In an actuator's gearbox, this part takes 0.27 N m, or an estimated 0.6 N m in a jam, from a 54-tooth wheel pressed on it (6 mm bore, 6 mm wide) and drives a 46-tooth spur wheel of module 0.7, profile shift −0.4 and 7 mm width on an axis 21.35 mm away. It turns at up to 1670 rpm in two bronze bushes, 5 mm long with 5.04 mm bores, whose flange faces stand 52.1 mm apart; measured forward from the rear one, the driven wheel starts at 0.3 mm, the pressed wheel lies from 45.8 to 51.8 mm, and the rear bush's seat ends at −6 mm. A circuit board is later passed over the rear end, with its edges 7.4 mm from the axis; the gearbox is greased and sealed, works from −30 to 70 °C, and 20,000 are built a year.

Module 0.7 and 21.35 mm between centres make 61 teeth in all, so this pinion has 15. That few would be undercut, so the profile is shifted by +0.4, which also matches the wheel's −0.4. The teeth are 8 mm long for a 7 mm wheel, and their 12.5 mm tips pass the board's edges.

Pinion and shaft are one piece, turned and hobbed from 16MnCr5. Case-hardening gives hard teeth and journals over a tough core. It also warps the shaft by some hundredths of a millimetre, so the journals and the wheel's seat are ground to size afterwards. In a jam the teeth carry 0.6 N m / 5.25 mm = 114 N.

The shank is 8 mm, below the 9.3 mm tooth root, so the hob runs out freely over it. Its front end is the shoulder for the pressed wheel. The wheel's seat is 6.02 mm, a 0.02 mm press fit, and the wheel slides freely over the 5 mm journal to reach it. The seat stops 0.7 mm short of the wheel's front face and its lead-in chamfer 0.2 mm short, so the wheel and not the step runs against the bush. Each end has 0.3 mm of float.

The model, in FreeCAD:

```python
"""Pinion shaft. Z runs forward from the teeth's rear face, 0.3 mm ahead of the rear bush's flange face.

FIRST_Z and SECOND_Z are the pressed and the driven wheel's stations from the gearbox's rear face.
"""

import FreeCAD as App
import Part
from FreeCAD import Vector
from math import acos, cos, degrees, pi, radians, sin, tan


class Stage:
    def __init__(self, module, pinion, wheel, width):
        self.module = module
        self.pinion = pinion
        self.wheel = wheel
        self.width = width


FIRST = Stage(0.5, 20, 54, 6)
SECOND = Stage(0.7, 15, 46, 7)
PRESSURE_ANGLE, SHIFT, BACKLASH, OVERHANG = 20, 0.4, 0.15, 1
SHAFT_D = 5
SEAT_D = 6
SHANK_D = 8
JOURNAL_L = 5.5
PRESS = 0.02
FIRST_Z, SECOND_Z = 54, 8.5


def polar(r, angle):
    return Vector(r * cos(radians(angle)), r * sin(radians(angle)), 0)


def turned(profile):
    """A closed profile of (diameter, z), revolved about Z."""
    points = [Vector(d / 2, 0, z) for d, z in profile]
    half = Part.Face(Part.makePolygon(points + points[:1]))
    return half.revolve(Vector(0, 0, 0), Vector(0, 0, 1), 360)


def toothed(module, teeth, shift):
    """A spur gear's outline, with one tooth on +X; each flank is an arc through three points of its involute."""
    alpha, pitch = radians(PRESSURE_ANGLE), module * teeth / 2
    base, tip, root = pitch * cos(alpha), pitch + module * (1 + shift), pitch - module * (1.25 - shift)
    thickness = module * (pi / 2 + 2 * shift * tan(alpha)) - BACKLASH / 2
    start = max(base, root + 0.1 * module)

    def flank(r, side, turn):
        roll = acos(base / max(r, start))
        return polar(r, turn + side * degrees(thickness / (2 * pitch) + tan(alpha) - alpha - tan(roll) + roll))

    arcs = []
    for turn in (360 * k / teeth for k in range(teeth)):
        arcs += [
            Part.Arc(*[flank(r, -1, turn) for r in (start, (start + tip) / 2, tip)]),
            Part.Arc(flank(tip, -1, turn), polar(tip, turn), flank(tip, 1, turn)),
            Part.Arc(*[flank(r, 1, turn) for r in (tip, (start + tip) / 2, start)]),
            Part.Arc(flank(start, 1, turn), polar(root, turn + 180 / teeth), flank(start, -1, turn + 360 / teeth)),
        ]
    return Part.Face(Part.Wire([arc.toShape() for arc in arcs]))


def pinion_teeth(stage, z, length):
    gear = toothed(stage.module, stage.pinion, SHIFT)
    return gear.translated(Vector(0, 0, z)).extrude(Vector(0, 0, length))


seat, end = FIRST_Z - SECOND_Z, FIRST_Z - SECOND_Z + FIRST.width + JOURNAL_L
step = seat + FIRST.width - 0.2
shaft = turned([(0, -JOURNAL_L), (SHAFT_D - 0.8, -JOURNAL_L), (SHAFT_D, 0.4 - JOURNAL_L), (SHAFT_D, 0), (SHANK_D, 0), (SHANK_D, seat),
                (SEAT_D + PRESS, seat), (SEAT_D + PRESS, step - 0.5), (SHAFT_D, step), (SHAFT_D, end - 0.4), (SHAFT_D - 0.8, end), (0, end)])
shaft = shaft.fuse(pinion_teeth(SECOND, 0, SECOND.width + OVERHANG)).removeSplitter()

result = shaft
Part.show(result)
```
